On the suction stroke the nine bronze shoes of an axial piston pump would lift off the plate on which they slide, and this ring holds them down while it turns with them at up to 1,750 r/min, tilted by up to 15 degrees. Along the tilted axis from its pivot, the plate's face, with a 44 mm bore, lies 10 mm ahead, and the backs of the shoes' 22 mm flanges 6.5 mm ahead; their necks are 15.5 mm, and their centres wander between 33.5 and 34.7 mm radius. A hardened ball of 22 mm radius, centred on the pivot, pushes the ring forward with 480 N. The barrel's 94 mm front face stands square to the shaft 12 mm behind the pivot; its 47 mm hub reaches to 6 mm behind the pivot, and three 3 mm pins in the hub, on a 20.5 mm radius, to 4.5 mm behind. Fixed cheeks lie 48 mm to each side, with a 3 mm corner radius where they meet a floor 8 mm ahead of the pivot, all runs in oil, and 1,500 rings are needed a year.

The ring has to press on nine shoes that never keep quite the same spacing. Its nine holes lie on a 34.1 mm radius, the middle of the shoes' path, so each shoe wanders only about 0.6 mm from its hole's centre. With 19 mm holes the necks have 1.75 mm of clearance all round, and a centred 22 mm flange still overlaps by 1.5 mm.

The ring is 4 mm thick and 93 mm across, which leaves 1.5 mm to the cheeks, 0.9 mm to the corner radius at their foot and, at full tilt, 2.3 mm to the barrel and 1.2 mm to the pins in its hub.

Its bore is a spherical socket of 22.03 mm radius. A short hub carries the socket forward to 9.5 mm from the pivot, where the ball slopes more and wedges less; it stops 0.5 mm short of the plate.

The ring is turned from 42CrMo4, and the holes are milled. It is then nitrided, which gives a hard surface against ball and shoes with little distortion of so thin a ring, and ground.

The part in CadQuery (millimetres):

```python
"""Shoe retainer."""

import math
import cadquery as cq

PLAY = 0.03
PISTONS = 9
PITCH_R = 33.5
TILT = 15
SOLE = 10
SHOE_T = 3.5
GUIDE_R = 22
RING_D, RING_T, RING_HUB, RING_HOLE = 93, 4, 44.4, 19
RING_PITCH_R = round(PITCH_R * (1 + 1 / math.cos(math.radians(TILT))) / 2, 1)  # the middle of the shoes' ellipse

RING_FRONT = SOLE - SHOE_T - 0.05
RING_BACK, RING_NOSE, SOCKET_R = RING_FRONT - RING_T, SOLE - 0.5, GUIDE_R + PLAY

hub = cq.Workplane("XY", origin=(0, 0, RING_BACK)).circle(RING_HUB / 2).extrude(RING_NOSE - RING_BACK)
socket = cq.Workplane("XY").sphere(SOCKET_R)

ring = (
    cq.Workplane("XY", origin=(0, 0, RING_BACK))
    .circle(RING_D / 2)
    .polarArray(RING_PITCH_R, 90, 360, PISTONS)
    .circle(RING_HOLE / 2)
    .extrude(RING_T)
    .union(hub)
    .cut(socket)
)

result = ring
```
